A spray head hangs below a turning drone rotor and must itself stand still. This part carries it through the rotor's hollow shaft. Two per aircraft, 40,000 a year.

Datum: the motor mount's lower face, z downward, in mm.

- The mount has a reamed 18 mm bore from z = −9 to −2.5. A thin M18 x 1 nut, 4 high, bears on its upper side.
- The motor's shaft turns round the part from z = −1 to 54, with a 20 mm bore; other turning parts reach z = 84, with 21 mm bores.
- The head's clamp keys on two flats 16 apart at z = 115 and 125, and hangs on a 2.2 mm rib, 16 mm inside diameter, at z = 140.5. A rubber sleeve for an 18 mm shaft sits at z = 87 to 101.
- An 8 mm hose and three thin wires run inside.
- Load: 0.4 kg, 82 mm off the axis, at 2 g. Pesticide spray.

The part stands in spray and has a fine thread, so I use 304 stainless steel, which needs no coating in the reamed bore. It is turned from hollow bar, which leaves little to bore out.

The stem is 18 mm outside, 1 mm clear of the turning shaft, and 14 mm inside for the hose and wires. Both ends of the bore are rounded by 0.5 mm, because hose and wires would chafe on sharp edges as the drone shakes. A 25 mm collar seats against the mount. It is only 1 mm thick, ending at z = −1.5, so that 0.5 mm remains to the shaft's end. The nut pulls the collar tight, and thread locker keeps it from shaking loose.

The flats run from z = 112 to 128, and also hold the stem while the nut is tightened. The groove is 3 mm wide for the 2.2 mm rib, with 8 mm of stem below it.

At the groove the wall is 1 mm. The head's 7.8 N at 82 mm gives 640 N mm / 166 mm³ = 4 MPa there. The total length is 163.7 mm.

The part in CadQuery (millimetres):

```python
"""Rear spindle."""

import cadquery as cq

BOTH = (-1, 1)

MOUNT_HALF = 50
CAGE_ROOM = 41
SPIGOT_DEPTH = 2.5
SPINDLE_D = 18
SPINDLE_COLLAR = 25
SPINDLE_BORE, SPINDLE_ENDS = 14, {"front": 112, "rear": 150}
BORE_EDGE_R = 0.5  # at both ends of the bore, so that hose and wires don't chafe
GROOVE_Z, GROOVE_D, GROOVE_W = 139, 16, 3  # the head's clamp hangs in it
SPINDLE_FLATS, SPINDLE_FLAT_Z = 16, (112, 128)  # they hold the spindle while its nut is tightened, and key the head's clamp
SPINDLE_NUT_T = 4
SPINDLE_TOP = CAGE_ROOM - MOUNT_HALF - SPINDLE_NUT_T - 0.7
SPINDLE_NOSE = [(SPINDLE_D / 2 - 0.72, SPINDLE_TOP), (SPINDLE_D / 2 - 0.02, SPINDLE_TOP + 0.7), (SPINDLE_D / 2 - 0.02, -SPIGOT_DEPTH), (SPINDLE_COLLAR / 2, -SPIGOT_DEPTH)]


def spindle_stem(end):
    return [(SPINDLE_D / 2 - 0.5, SPINDLE_ENDS[end]), (SPINDLE_D / 2, SPINDLE_ENDS[end] - 0.5), (SPINDLE_D / 2, 1 - SPIGOT_DEPTH), (SPINDLE_COLLAR / 2, 1 - SPIGOT_DEPTH)]


end = "rear"

stem = (
    cq.Workplane("XZ")
    .polyline([(SPINDLE_BORE / 2, SPINDLE_TOP), *SPINDLE_NOSE, *spindle_stem(end)[::-1], (SPINDLE_BORE / 2, SPINDLE_ENDS[end])])
    .close()
    .revolve(360, (0, 0, 0), (0, 1, 0))
    .edges(cq.selectors.RadiusNthSelector(0))
    .fillet(BORE_EDGE_R)
)

groove = (
    cq.Workplane("XY", origin=(0, 0, GROOVE_Z))
    .circle(SPINDLE_D)
    .circle(GROOVE_D / 2)
    .extrude(GROOVE_W)
)

flats = (
    cq.Workplane("XY", origin=(0, 0, SPINDLE_FLAT_Z[0]))
    .pushPoints([(0, s * (SPINDLE_FLATS / 2 + SPINDLE_D) / 2) for s in BOTH])
    .rect(2 * SPINDLE_D, SPINDLE_D - SPINDLE_FLATS / 2)
    .extrude(SPINDLE_FLAT_Z[1] - SPINDLE_FLAT_Z[0])
)

result = stem.cut(groove).cut(flats)
```
